- Forty a year, one for each machine.
- Covers a gear drive on a flat steel top plate, 424 mm long and 760 mm wide, and keeps hands and grinding dust out. Separate end walls, welded into it, close its front and back.
- Datum: the middle of the plate's front edge; x runs back, z up from the plate.
- Inside: a gear reaching z = 269; a reducer reaching z = 281 and y = 275; a bearing cap ending at x = 331.
- A round gearbox neck, 160 mm across, rises through the top at x = 212, y = 97. The motor is mounted on it afterwards; its terminal box reaches 112 mm from the neck's axis, and its brake alone holds the load that the drive turns.
- A grease nipple below the top at x = 67, y = 0 must be reached by a grease gun.
- It must lift straight off for repair.
- No load but a leaning hand.

The contents set the size: 560 mm wide, 305 mm high and 338 mm long. In 2 mm sheet that leaves 3 mm beside the reducer and 22 mm above it.

Top and sides are one DC01 blank, laser cut and folded like a hat with a 2 mm inside radius. There is no seam along the top where dust could enter, and the piece weighs about 6 kg, or 11.5 kg with its end walls, so one person lifts it. The sides turn outward into 26 mm flanges, each with two 7 mm holes for M6 screws, which a key reaches from above.

The gearbox neck passes a 166 mm hole with 3 mm all round, enough to lower the hood without catching; a separate collar can close the gap. The motor's terminal box does not pass this hole, so for a repair the motor comes off before the hood. Its brake goes with it and the gears do not lock: take the work off the machine first, or it can swing round. A 20 mm hole over the nipple admits the grease gun and takes a standard plug. The end edges of the top and the rims of the flanges are broken by 0.5 mm.

The part in CadQuery (millimetres):

```python
"""Hood. x = 0 is the middle of its length, 169 behind the plate's front edge; HEAD_X, FRONT_Z, HOOD_X and PLUG_X count from 40 in front of that edge."""

import math
import cadquery as cq

EDGE_BREAK = 0.5
BEND_R = {2: 2, 6: 8}  # inside radius for each thickness that is folded
TOP_L = 424
HEAD_X = 252
COVER_T, COVER_FLANGE, COVER_HOLE = 2, 26, 7
HOOD = (338, 560, 305)
COVER_SCREW_PITCH, COVER_SCREW_OUT = 240, 16
GREASE_PLUG = (20, 24, 1.5, 6)  # the plug's hole, head, head height and fingers; with the plug out, a grease gun reaches the nipple through the hole
BEARING_T = 25
GREASE_ROOM = 6
FRONT_Z = 79
NIPPLE_DEPTH = BEARING_T + GREASE_ROOM / 2
MODULE = 4
GEAR_TEETH = 90
PINION_TEETH = 18
CENTRES, PINION_ANGLE = MODULE * (GEAR_TEETH + PINION_TEETH) / 2, 30
PINION_Y = CENTRES * math.cos(math.radians(PINION_ANGLE))
WORM_OFFSET = 90
MOTOR_Y = PINION_Y - WORM_OFFSET
MOTOR_FLANGE_D = 160


def corners(width, height):
    return [(i * width / 2, j * height / 2) for i in (-1, 1) for j in (-1, 1)]


def through(body, d, places, z):
    """Drills down from height z through everything below."""
    return body.copyWorkplane(cq.Workplane("XY", origin=(0, 0, z))).pushPoints(places).hole(d)


def edges_at(body, *places):
    """The edge whose middle lies nearest to each place."""
    return body.newObject([body.edges(cq.selectors.NearestToPointSelector(place)).val() for place in places])


def break_edges(body, *places):
    """Chamfers the edge that lies nearest to each place, and those that run on from it."""
    return edges_at(body, *places).chamfer(EDGE_BREAK)


HOOD_X = HEAD_X - TOP_L / 2 + HOOD[0] / 2


def cover(length, width, height):
    """Top and sides folded as a hat, with a screw flange on each side."""
    t, r = COVER_T, BEND_R[COVER_T]
    y, brim = width / 2, width / 2 + COVER_FLANGE
    half = [(y - t, height - t), (y - t, 0), (brim, 0), (brim, t), (y, t), (y, height)]
    part = (
        cq.Workplane("YZ", origin=(-length / 2, 0, 0))
        .polyline(half + [(-a, b) for a, b in reversed(half)])
        .close()
        .extrude(length)
    )
    for radius, bends in ((r, ((y - t, height - t), (y, t))), (r + t, ((y, height), (y - t, 0)))):
        part = edges_at(part, *[(0, i * a, b) for i in (-1, 1) for a, b in bends]).fillet(radius)
    part = break_edges(part, *[place for i in (-1, 1) for place in ((i * length / 2, 0, height), (0, i * brim, t))])
    return through(part, COVER_HOLE, corners(COVER_SCREW_PITCH, width + 2 * COVER_SCREW_OUT), height)


HOOD_MOTOR_HOLE, PLUG_X = MOTOR_FLANGE_D + 6, FRONT_Z + NIPPLE_DEPTH

hood = cover(*HOOD)
hood = through(hood, HOOD_MOTOR_HOLE, [(HEAD_X - HOOD_X, MOTOR_Y)], HOOD[2])
hood = through(hood, GREASE_PLUG[0], [(PLUG_X - HOOD_X, 0)], HOOD[2])

result = hood
```
